The middle frame of our research robot narrows toward the nose. Design the member that forms its slanting front side; it must serve left and right.

Datum: the centre of the frame's front edge, x outward, y to the rear. The outer edge of your member runs from (35, 0) to (460, 400). At the first point it meets a tube lying straight across the nose. At the second it meets a side tube that heads on to (550, 700). Both are 35 mm square 6063 tube with 3 mm walls, and the outline should run on without steps.

Posts, 35 mm square, stand below at (157.5, 152.5) and (384, 373), and above at (157.5, 152.5) and (410, 402). Each upper post brings down up to 300 N. A deck sheet lies on top. Two a year.

A continuous outline with closed corners calls for the neighbours' own section, so this is 35 × 35 × 3 square tube in 6063-T6, sawn and welded.

The outer edge is √(425² + 400²) = 583.6 mm long. At the nose the direction changes by 43.3°, and the joint is split equally: a 21.6° mitre. At the other end it changes by 30.0°, so that mitre is 15.0°. Equal mitres make the two cut faces the same size, and the tube ends close each other.

Strength is no issue. The front posts stand in line, and the rear upper post is only 39 mm from the one below. That gives 300 × 39 = 12 Nm, about 3 MPa.

The tube has no holes and is symmetrical top to bottom. Turned over, the same piece fits the other side, so the same two saw settings make both.

The part in CadQuery (millimetres):

```python
"""Middle diagonal, drawn along x and not in its place in the frame: the origin is on the tube's centre line at the nose mitre, and the outer edge is on the -y side."""

import math
import cadquery as cq


def heading(a, b):
    return math.degrees(math.atan2(b[1] - a[1], b[0] - a[0]))


TUBE, TUBE_WALL = 35, 3
HALF = TUBE / 2
NOSE = (35, 0)
SHOULDER = (460, 400)
HIP = (550, 700)
DIAGONAL_ANGLE, FACET_ANGLE = heading(NOSE, SHOULDER), heading(SHOULDER, HIP)


def member(a, b, cut_a, cut_b):
    """Length and mitre offsets of a tube whose right-hand edge runs from a to b; each end is cut through its point at a heading."""
    way = heading(a, b)
    mitres = [(way - cut) % 180 - 90 for cut in (cut_a, cut_b)]
    lead, trail = (HALF * math.tan(math.radians(m)) for m in mitres)
    return math.dist(a, b) - lead + trail, lead, trail


NOSE_CUT = 90 + DIAGONAL_ANGLE / 2
SHOULDER_CUT = 90 + (DIAGONAL_ANGLE + FACET_ANGLE) / 2
DIAGONAL = member(NOSE, SHOULDER, NOSE_CUT, SHOULDER_CUT)


def saw(length, lead, trail):
    """Square tube along x with its two mitres."""
    bore = (
        cq.Workplane("YZ")
        .workplane(offset=-TUBE)
        .rect(TUBE - 2 * TUBE_WALL, TUBE - 2 * TUBE_WALL)
        .extrude(length + 2 * TUBE)
    )
    return (
        cq.Workplane("XY")
        .polyline([(-lead, -HALF), (length - trail, -HALF), (length + trail, HALF), (lead, HALF)])
        .close()
        .extrude(HALF, both=True)
        .cut(bore)
    )


result = saw(*DIAGONAL)
```
